Last link of a bending probe; it carries the camera. Datum: its rear hinge on the probe's axis. x lies along the hinge; angles start there.

- Hinge: the neighbour's lugs stand 6.7 mm apart inside; 2.96 mm pins, greased, reach in to 1.7 mm from the axis; ±27°.
- Ropes: four, 1 mm, at (7.2, −1.2), (−7.2, 1.2), (1.2, −7.2), (−1.2, 7.2), ending in 2.4 mm balls; two may pull 310 N at once.
- A 2.5 mm spring tube on the axis, with a 3.9 × 6 mm end sleeve, fitted from ahead and clamped.
- Hose: 17.8 mm bore, crimped on; it must slide off forward.
- Head ring: 17.46 mm bore, back face 7.5 mm ahead; M2 set screws at −45° and 135°, 9.25 mm ahead.
- Camera: 7 × 11 mm, back at 17.5 mm, flat toward 0°.
- Lamp board: 17 mm across, 7.4 mm hole, at 24 mm; wired to the axis.
- 50 a year.

The hose must slide off forward, so nothing ahead of its seat may exceed 17.8 mm. The seat itself is 17.9 mm, for a light grip under the crimp. Ahead of it a 17.4 mm neck takes the ring, and an 11 mm barrel holds the camera and lamp.

It is turned from 7075 with a stub at the back, from which two lugs are milled. Each is 1.65 mm thick, and its pin reaches 1.55 mm into it. Two ropes at full pull load the pins unevenly: they may lie 7.2 and 1.2 mm to the same side, and the pins bear 4.95 mm apart. Without the tube's help, one pin takes 310 + 310 × (7.2 + 1.2) / 4.95 = 836 N, and presses its lug with 836 / (1.55 × 2.96) = 182 MPa. 7075-T6 yields at about 500 MPa, so the lug holds; anodising and grease protect the holes.

Rope holes flare toward the hinge, so a bent rope has no edge to cross. Eight are drilled, of which four are used. The tube's sleeve stands on a shoulder, held by an M2 screw at 45°. Another M2 screw on the camera's flat squares the picture. Shallow cones seat the ring's screws, and a 3.5 mm side hole leads the lamp's wires inward.

The part in CadQuery (millimetres):

```python
"""Head base. The last link. The camera stands on a shoulder in its barrel, and a set screw on the camera's flat squares its view with the hinges."""

import math
import cadquery as cq

SIDES = (-1, 1)
LINK_PITCH = 15
DISC_T = 9
LINK_BORE = 3.2
DISC_Z = (LINK_PITCH - DISC_T) / 2
LUG_W = 5.4
LUG_PAST = 2.6
LUG_CHAMFER = 1.4
INNER_LUG = (LINK_BORE / 2, 3.25)
LINK_PIN_HOLE, LINK_PIN_LEAD_IN = 3.03, 0.1  # the hard anodising closes the hole to 3.0
TENDON_R, TENDON_SPREAD, TENDON_HOLE = 7.2, 1.2, 1.2
MOUTH_R, MOUTH_DEEP = 7, 1.7  # toward each hinge a tendon's hole flares on this radius, to 14 degrees
SPINE_END = (3.9, 6)
TENDON_HOLES = [p for r in (-TENDON_R, TENDON_R) for k in (-TENDON_SPREAD, TENDON_SPREAD) for p in ((r, k), (k, r))]
SLEEVE_SPIGOT_D = 17.9
BEZEL_Z = 7.5
BEZEL_T = 3.5
HEAD_NECK_D, HEAD_FACE, BARREL_D, LAMP_Z, WIRE_BORE = 17.4, 12, 11, 24, 5  # the hose and its crimp rings pass over all of these
RING_SCREWS = (-45, 135)
SPOT_D = 2.1
SPOT_DEEP = 0.33
SPINE_SCREW, LAMP_TURN, LAMP_WIRE_Z, CAMERA_SCREW_Z = 45, 225, 15, 21
HEAD_CAMERA_D = 7
HEAD_CAMERA_Z = 17.5


def polar(r, angle):
    return r * math.cos(math.radians(angle)), r * math.sin(math.radians(angle))


def chamfered(outline):
    """The corners of an outline, with each (x, y, c) cut back by c."""
    points = []
    for before, here, after in zip([outline[-1], *outline], outline, [*outline[1:], outline[0]]):
        for other in (before, after) if len(here) > 2 else ():
            part = here[2] / math.dist(here[:2], other[:2])
            points.append((here[0] + (other[0] - here[0]) * part, here[1] + (other[1] - here[1]) * part))
        points += [here] * (len(here) == 2)
    return points


def drill(plane, d, depth):
    return cq.Workplane(plane).circle(d / 2).extrude(depth)


def radial(angle, r, z):
    """The plane at a point on a round piece, facing its axis."""
    return cq.Plane(origin=(*polar(r, angle), z), xDir=(0, 0, 1), normal=(*polar(-1, angle), 0))


def rear_lug(s):
    """It turns on the pin, in grease. Its chamfers clear the next link at any angle."""
    outline = [(-LUG_W / 2, DISC_Z), (LUG_W / 2, DISC_Z), (LUG_W / 2, -LUG_PAST, LUG_CHAMFER), (-LUG_W / 2, -LUG_PAST, LUG_CHAMFER)]
    return (
        cq.Workplane("YZ", origin=(s * INNER_LUG[0], 0, 0))
        .polyline(chamfered(outline)).close()
        .moveTo(0, 0).circle(LINK_PIN_HOLE / 2)
        .extrude(s * (INNER_LUG[1] - INNER_LUG[0]))
        .faces(">X" if s > 0 else "<X").edges("%CIRCLE").chamfer(LINK_PIN_LEAD_IN)
    )


def mouth_r(depth):
    """The radius of a tendon's hole at a depth under the face toward a hinge."""
    return TENDON_HOLE / 2 + MOUTH_R - math.sqrt(MOUTH_R**2 - (MOUTH_DEEP - depth) ** 2)


def tendon_way(length):
    """A tendon's hole, from its flared mouth at z = 0."""
    return (
        cq.Workplane("XZ")
        .lineTo(mouth_r(0), 0)
        .threePointArc((mouth_r(MOUTH_DEEP / 2), MOUTH_DEEP / 2), (mouth_r(MOUTH_DEEP), MOUTH_DEEP))
        .lineTo(TENDON_HOLE / 2, length)
        .lineTo(0, length)
        .close()
        .revolve(360, (0, 0, 0), (0, 1, 0))
    )


RING_SCREW_Z = BEZEL_Z + BEZEL_T / 2
SPINE_SEAT_Z = HEAD_FACE - SPINE_END[1]
HEAD_BASE = [(LINK_BORE / 2, DISC_Z), (SLEEVE_SPIGOT_D / 2, DISC_Z), (SLEEVE_SPIGOT_D / 2, BEZEL_Z), (HEAD_NECK_D / 2, BEZEL_Z), (HEAD_NECK_D / 2, HEAD_FACE, 0.3),
             (BARREL_D / 2, HEAD_FACE), (BARREL_D / 2, LAMP_Z), (HEAD_CAMERA_D / 2 + 0.05, LAMP_Z, 0.3), (HEAD_CAMERA_D / 2 + 0.05, HEAD_CAMERA_Z),
             (WIRE_BORE / 2, HEAD_CAMERA_Z), (WIRE_BORE / 2, HEAD_FACE), (SPINE_END[0] / 2 + 0.05, HEAD_FACE), (SPINE_END[0] / 2 + 0.05, SPINE_SEAT_Z), (LINK_BORE / 2, SPINE_SEAT_Z)]
LAMP_WIRE_D = 3.5
HEAD_THREADS = [(radial(SPINE_SCREW, HEAD_NECK_D / 2, RING_SCREW_Z), (HEAD_NECK_D - SPINE_END[0]) / 2),  # M2, each with its mouth's plane and length
                (radial(0, BARREL_D / 2, CAMERA_SCREW_Z), (BARREL_D - HEAD_CAMERA_D) / 2)]

base = cq.Workplane("XZ").polyline(chamfered(HEAD_BASE)).close().revolve(360, (0, 0, 0), (0, 1, 0))

tendon_hole = tendon_way(HEAD_FACE - DISC_Z)
for x, y in TENDON_HOLES:
    base = base.cut(tendon_hole.translate((x, y, DISC_Z)))

for s in SIDES:
    base = base.union(rear_lug(s))

for mouth, length in HEAD_THREADS:
    base = base.cut(drill(mouth, 2, length + 0.5))

for angle in RING_SCREWS:
    mouth = radial(angle, HEAD_NECK_D / 2, RING_SCREW_Z)
    point = cq.Solid.makeCone(SPOT_D / 2, 0, 0.3 * SPOT_D, mouth.toWorldCoords((0, 0, SPOT_DEEP)), mouth.zDir)
    base = base.cut(drill(mouth, SPOT_D, SPOT_DEEP)).cut(cq.Workplane(obj=point))

base = base.cut(drill(radial(LAMP_TURN, BARREL_D / 2, LAMP_WIRE_Z), LAMP_WIRE_D, BARREL_D / 2))

result = base
```
